A ball screw in an electric cylinder ends inside the hollow rod. This part carries the bearing on the screw's tip and slides in the rod's bore.

Datum: the bearing's rear face; forwards is towards the rod's tip.

- Bearing: 6 x 13 x 5 mm. This part must hold its outer ring both ways.
- A circlip on the screw, just ahead of the bearing, measures 11.1 mm over its eyes. Pliers fit it from the front with this part in place.
- Rod bore: 17 mm. It widens 10 mm ahead of the datum with the rod in. With the rod out, the ball nut comes within 13 mm behind.
- Air must pass as the rod moves.
- Motion: 50 mm strokes at 220 mm/s, without turning.
- Load: the free end of a 93 g screw at 1,100 rpm.
- Dry running; 3,000 a year.

Acetal slides dry on steel and is springy enough for a snap fit, so the ring needs no fastener.

The bearing enters from the rear past three barbs, each 0.3 mm high, and stops on three lugs in front, with 0.1 mm of end play. The lugs leave an opening of 11.8 mm, so the 11.1 mm circlip and its pliers pass through. Barbs and lugs lie at different angles. Each can then be formed from its own side, and the mould opens without a slide.

The outside is 16.7 mm, 0.15 mm clear of the bore all round, and tapers slightly to leave the mould. Three flutes, 0.6 mm deep, keep an air path open when the ring lies against one side; 1.25 mm of wall remains under them. At 7.4 mm long, it ends 6.2 mm ahead of the datum, short of the wider bore. The gate is on the free front face, away from the sliding surface.

CAD program (build123d, mm):

```python
"""Tip ring. The bearing snaps in past three barbs and stops on three lugs; these lie between the barbs, so that the mould needs no slide."""

import math
from build123d import *

LEAD_IN, BREAK = 0.5, 0.3  # chamfers at fits, and at other edges
TIP_BEARING = (6, 13, 5)
TIP_RING_D, TIP_RING_END, TIP_LUG_D, TIP_BARB, TIP_FLUTE = 16.7, 1.2, 11.8, 0.3, 2


def cut_corners(points):
    """(radius, z) along a turned outline given as (diameter, z) or (diameter, z, chamfer)."""
    spots, out = [Vector(p[0] / 2, p[1]) for p in points], []
    for k, (p, here) in enumerate(zip(points, spots)):
        beside = (spots[k - 1], spots[(k + 1) % len(spots)])
        out += [here + (q - here).normalized() * p[2] for q in beside] if len(p) > 2 else [here]
    return [(p.X, p.Y) for p in out]


def half_section(points):
    """The sketch that is revolved about z."""
    return Plane.XZ * Face(Wire.make_polygon(cut_corners(points)))


def round_pattern(radius, start=0, count=4):
    return [(radius * math.cos(a), radius * math.sin(a)) for a in (math.radians(start + 360 * k / count) for k in range(count))]


def bores(spots, diameter, z0, z1):
    """Plain holes along z, as a list of tools to subtract."""
    return [Solid.make_cylinder(diameter / 2, abs(z1 - z0), Plane((x, y, min(z0, z1)))) for x, y in spots]


def thirds(section, start, arc):
    """Three sectors of a turned outline."""
    return [Solid.revolve(half_section(section), arc, Axis.Z).rotate(Axis.Z, start + 120 * k - arc / 2) for k in range(3)]


seat, rear, front = TIP_BEARING[1], -TIP_RING_END, TIP_BEARING[2] + TIP_RING_END
barb, root = seat - 2 * TIP_BARB, seat + 1
with BuildPart() as p:
    revolve(half_section([(seat, rear), (TIP_RING_D, rear, BREAK), (TIP_RING_D - 0.12, front, LEAD_IN), (seat, front)]))
    add(thirds([(root, rear), (root, -0.1), (barb, -0.1), (barb, -0.4), (seat, rear)], 0, 40))
    add(thirds([(root, front), (TIP_LUG_D, front), (TIP_LUG_D, TIP_BEARING[2]), (root, TIP_BEARING[2])], 60, 60))
    add(bores(round_pattern(TIP_RING_D / 2 + 0.4, count=3), TIP_FLUTE, rear, front), mode=Mode.SUBTRACT)  # the rod breathes through these

result = p.part
```
